- Carries a silicone tyre, 33 mm outside and 20 mm wide, on a gearmotor's shaft.
- Datum: the gearhead's front face on the axle; z outward.
- Shaft: 3 mm, ending at z 8, with a flat (2.5 mm across) from z 1. A 0.5 mm washer lies on the gearhead.
- Gearhead: 12 x 13 mm with corners of 1 mm radius, back to z -10; behind it a can 15 mm across.
- The shaft's front bearing spans z -2 to 0; the tyre's middle should run close to it.
- The robot's side wall is at z -13, and the width gauge at z 9.5.
- Torque: 0.118 N·m rated, 0.38 peak, both ways.
- It must come off with a hand tool, which reaches in through a 5 mm hole in the tyre's tread at z 4.5. Wheels get grabbed and knocked.
- 1,000 a year, two per robot.

The tyre has to run over the bearing, and the gearhead is in the way, so the hub becomes a cup: 22 mm inside, 12.6 mm deep, about 2.6 mm clear of the gearhead's corners. It is round and has to run true, so I turn it from 6061-T6 with bore and rim in one chucking.

The rim is 25 mm across and 21 mm long, with a 1.5 mm wall. A straight knurl drives the tyre and two grooves, 0.5 mm deep, stop it walking off. The solid end is 8.4 mm thick and takes an M4 set screw onto the shaft's flat; at peak torque that sees 380/1.1 = 345 N. The bore is open, so the flat can be sighted from outside.

Six 3 mm face holes save a little mass and locate the hub in the tyre's mould. They leave only 0.4 mm beside the M4 thread, which is the weak spot.

The model, in build123d:

```python
"""Hub. Axis z, from the cup's rim outward; z = 0 here is the brief's z -12. The set screw lies along +x."""

from build123d import *

M2, M3, M4 = 2, 3, 4
TAP_DRILL = {M2: 1.6, M3: 2.5, M4: 3.3}
HUB_D, HUB_L, HUB_EDGE = 25, 21, 0.4
CUP_D, CUP_DEPTH = 22, 12.6  # the cup reaches back over the gearhead; pushed home, its floor stops on a nylon washer, with the shaft's end play left
HUB_HOLES, HUB_HOLE_D, HUB_HOLE_PCD, HUB_HOLE_EDGE = 6, 3, 15.5, 0.2
GROOVES, GROOVE_W, GROOVE_DEPTH = (1.5, 11), 2, 0.5  # they keep the tyre from walking off
LOCK_Z = 16.5
LOCK_DRILL_PAST = 1.1  # the flat-ended tap drill runs past the axis, and spares the bore's far wall
SHAFT_D = 3
ON_BASE = (Align.CENTER, Align.CENTER, Align.MIN)
HANGING = (Align.CENTER, Align.CENTER, Align.MAX)

with BuildPart() as hub:
    # The rim's knurl is drawn plain
    Cylinder(HUB_D / 2, HUB_L, align=ON_BASE)
    Cylinder(CUP_D / 2, CUP_DEPTH, align=ON_BASE, mode=Mode.SUBTRACT)
    chamfer(hub.edges().filter_by(lambda e: abs(e.center().Z - CUP_DEPTH) > 1).filter_by(GeomType.CIRCLE), HUB_EDGE)
    with BuildSketch(Plane.XZ):
        with Locations(*[(HUB_D / 2, z) for z in GROOVES]):
            Rectangle(2 * GROOVE_DEPTH, GROOVE_W, align=(Align.CENTER, Align.MIN))
    revolve(axis=Axis.Z, mode=Mode.SUBTRACT)
    with Locations(Location((0, 0, CUP_DEPTH), (180, 0, 0))):
        CounterSinkHole(SHAFT_D / 2, SHAFT_D / 2 + HUB_EDGE, HUB_L, 90)  # 3 H7 for the motor's D-shaft
    with Locations((0, 0, HUB_L)):
        CounterSinkHole(SHAFT_D / 2, SHAFT_D / 2 + HUB_HOLE_EDGE, HUB_L, 90)
        with PolarLocations(HUB_HOLE_PCD / 2, HUB_HOLES, start_angle=180 / HUB_HOLES):
            CounterSinkHole(HUB_HOLE_D / 2, HUB_HOLE_D / 2 + HUB_HOLE_EDGE, HUB_L, 90)
    with Locations(Location((0, 0, LOCK_Z), (0, 90, 0))):
        Cylinder(M4 / 2, HUB_D, align=ON_BASE, mode=Mode.SUBTRACT)
        Cylinder(TAP_DRILL[M4] / 2, LOCK_DRILL_PAST, align=HANGING, mode=Mode.SUBTRACT)

result = hub.part
```
